A robot's cables rise through the middle of its first joint, which is full of grease. This tube keeps the two apart. It stands still while the joint turns round it at up to 40 rpm. Heights are from the underside of the base's deck, upward.

- Deck: 18 mm thick, bore 50 H7, with four M5 threads from below on a 68 mm circle, at 45°.
- A hose union, 14 mm across flats, sits under the deck 35 mm from the axis, at 0°.
- A sleeve with a 53 mm bore turns round the tube from 58 to 158 mm.
- A lip seal for a 50 mm shaft lies at 160 to 168 mm.
- The turret's 56 mm bore ends at 174 mm; the tube must stand out of it.
- Cables: a 32 mm bundle, which twists freely as the joint turns. A grommet for a 43 mm bore (barrel 44.3 mm, hole 40 mm) lines each end of the tube.
- 400 a year.

One outside diameter can serve the deck's bore, the turning sleeve and the lip seal. The tube is therefore 49.98 mm all the way above its flange, which leaves 1.5 mm all round inside the sleeve. With the 43 mm bore that the grommets ask for, the wall is 3.5 mm.

It is turned from C45. At 40 rpm the seal's lip slides at only 0.1 m/s, so the surface needs no hardening.

A flange of 80 x 6 mm bears on the deck from below and takes the four screws. An O-ring groove, 2.7 mm wide and centred 8 mm up, lies inside the deck's bore and stops grease from creeping down there. A notch in the flange clears the hose union.

The tube ends at 180 mm, 6 mm above the turret's bore. There its outside tapers at 20° to 46.4 mm over the last 4.9 mm, so that the seal's lip opens over it as the tube is pushed up from below. The bore has a 0.5 mm lead-in at each end for the grommets. The steel is left bare.

The model, in OpenSCAD:

```openscad
/* J1 cable tube. Levels are from the underside of the base's foot, 92 mm below the underside of its deck. */

$fn = 192;
eps = 0.01;

LEAD = 0.5;
SLIP = 0.02;  // comes off a pilot's diameter
NOSE = 20;  // the slope of a shaft's lead-in for a lip seal, DIN 3760
CLEAR = 5.5;  // M5
GROOVE_W = 2.7;
GROOVE_H = 1.5;
DECK_Z = 92;
TUBE_D = 50;
TUBE_BORE = 43;
TUBE_NOSE = 46.4;  // outside diameter at the tip of the lead-in
TUBE_FLANGE = 80;
TUBE_FLANGE_T = 6;
TUBE_TOP = 272;
TUBE_SPOTS = 68;  // circle of the flange screws
TUBE_RING_Z = 100;

start = DECK_Z - TUBE_FLANGE_T;

module blank() {
    flange_r = TUBE_FLANGE / 2;
    tube_r = (TUBE_D - SLIP) / 2;
    nose_r = TUBE_NOSE / 2;
    bore_r = TUBE_BORE / 2;

    rotate_extrude()
        difference() {
            polygon([
                // outside, with a lead-in on each outside corner
                [flange_r - LEAD, start],
                [flange_r, start + LEAD],
                [flange_r, DECK_Z - LEAD],
                [flange_r - LEAD, DECK_Z],
                [tube_r, DECK_Z],
                [tube_r, TUBE_TOP - (tube_r - nose_r) / tan(NOSE)],
                [nose_r, TUBE_TOP],
                // inside
                [bore_r + LEAD, TUBE_TOP],
                [bore_r, TUBE_TOP - LEAD],
                [bore_r, start + LEAD],
                [bore_r + LEAD, start]
            ]);

            // ring groove
            translate([TUBE_D / 2 - GROOVE_H, TUBE_RING_Z - GROOVE_W / 2])
                square([GROOVE_H + 1, GROOVE_W]);
        }
}

module flange_screws() {
    for (angle = [45 : 90 : 315])
        rotate([0, 0, angle])
            translate([TUBE_SPOTS / 2, 0, start - LEAD])
                cylinder(d = CLEAR, h = TUBE_FLANGE_T + LEAD + eps);
}

// notch for the grease outlet
module notch(u0 = 26, u1 = 48, v0 = -11, v1 = 11, r = 9) {
    translate([0, 0, start - LEAD])
        linear_extrude(TUBE_FLANGE_T + 2 * LEAD)
            offset(r = r)
                translate([u0 + r, v0 + r])
                    square([u1 - u0 - 2 * r, v1 - v0 - 2 * r]);
}

difference() {
    blank();
    flange_screws();
    notch();
}
```
